We need 400 a year of the upright side of a lifter's front axle box; two stand 300 mm apart. From the ground under the axle, x forward and z up: the axle slides in a bush whose 75 mm steel housing goes through the cheek at 0, 200 and loads it with up to 17 kN upward. A side-shift ram lies between the cheeks, and an M12 bolt at 0, 280 holds its rod's end; it pushes sideways with up to 13.8 kN. The cheek joins a wall at x -320, a cross plate whose front is at x -110 and a front plate at x 46. A hood hangs before the wall from z 412 up, 2 mm thick. A sheet cover rests on the cheek at z 436, held by an M6 screw at x -240; its outside slopes from z 438 at x -147 to z 320 at x 54. Wet, dirty floors.

The sideways push sets the thickness, since the plate is weak in that direction. Between the cross plate and the front plate the span is 156 mm. If one cheek takes the whole 13.8 kN, the bending moment at the bolt is 448 N m. The section there, less its two holes, is 128 mm of 12 mm plate, which gives 145 MPa in S355. The axle's 17 kN acts in the plate's own plane and is only 19 MPa on the housing's hole.

So it is laser-cut 12 mm plate. The housing's hole has 0.2 mm of play for welding, and the bolt's is 13.5 mm. The top edge carries the cover at z 436 and is tapped M6, 18 mm deep, for its screw. In front, the outline slopes about 10 mm inside the cover, so the sheet touches only where it is meant to rest. The rear upper corner is cut off to clear the hood.

The part in build123d (millimetres):

```python
"""Axle cheek, drawn flat: x forward and y up from the ground under the axle (the brief's z), z through the plate's thickness."""

from functools import cache
from math import hypot
from build123d import *

PLATE = 12
SHEET = 2
SLIP = 0.2  # play of a piece that is welded into a cut hole or slot
CLEAR = {3: 3.4, 5: 5.5, 6: 6.6, 8: 9, 10: 11, 12: 13.5, 20: 22}  # clearance holes
FLOOR_Z = 120
BODY_X = -320
HOOD_LIP_Z = 412
AXLE_Z = 200
AXLE_CHEEK_Y = 150
AXLE_FRONT_X = 46
AXLE_BOSS_D = 75
SHIFT_Z = 280
COVER_TOP = 438
COVER_KNEE_X = -147
COVER_CHIN_Z = 320
COVER_TOP_SCREWS = [(-240, s * (AXLE_CHEEK_Y + PLATE / 2)) for s in (-1, 1)]  # forward, and across the machine; the cheek uses only the first
Y = Vector(0, 1, 0)


def contour(*corners, mode=Mode.ADD):
    """A polygon in the open sketch; a third number rounds that corner."""
    face = Face(Wire.make_polygon([c[:2] for c in corners]))
    for c in corners:
        if len(c) > 2:
            face = face.fillet_2d(c[2], [min(face.vertices(), key=lambda v: hypot(v.X - c[0], v.Y - c[1]))])
    add(face, mode=mode)


def holes(d, *places):
    with Locations(*[p[:2] for p in places]):
        Circle(d / 2, mode=Mode.SUBTRACT)


def rod(d, start, end, mode=Mode.ADD):
    axis = Vector(end) - Vector(start)
    add(Solid.make_cylinder(d / 2, axis.length, Plane(origin=start, z_dir=axis)), mode=mode)


def bore(d, start, end):
    rod(d, start, end, Mode.SUBTRACT)


def blind_hole(d, mouth, into, depth):
    """A tapped hole that ends in the point of its drill."""
    floor = Vector(mouth) + Vector(into) * depth
    bore(d, mouth, floor)
    add(Solid.make_cone(0.42 * d, 0, 0.25 * d, Plane(origin=floor, z_dir=into)), mode=Mode.SUBTRACT)


@cache
def make_axle_cheek():
    top = COVER_TOP - SHEET
    with BuildPart() as cheek:
        with BuildSketch():
            contour((BODY_X, FLOOR_Z), (AXLE_FRONT_X, FLOOR_Z), (AXLE_FRONT_X, COVER_CHIN_Z - 10), (COVER_KNEE_X - 20, top), (BODY_X + 20, top), (BODY_X, HOOD_LIP_Z - 8))
            holes(AXLE_BOSS_D + SLIP, (0, AXLE_Z))
            holes(CLEAR[12], (0, SHIFT_Z))
        extrude(amount=PLATE)
        blind_hole(6, (COVER_TOP_SCREWS[0][0], top, PLATE / 2), -Y, 18)
    return cheek.part


result = make_axle_cheek()
```
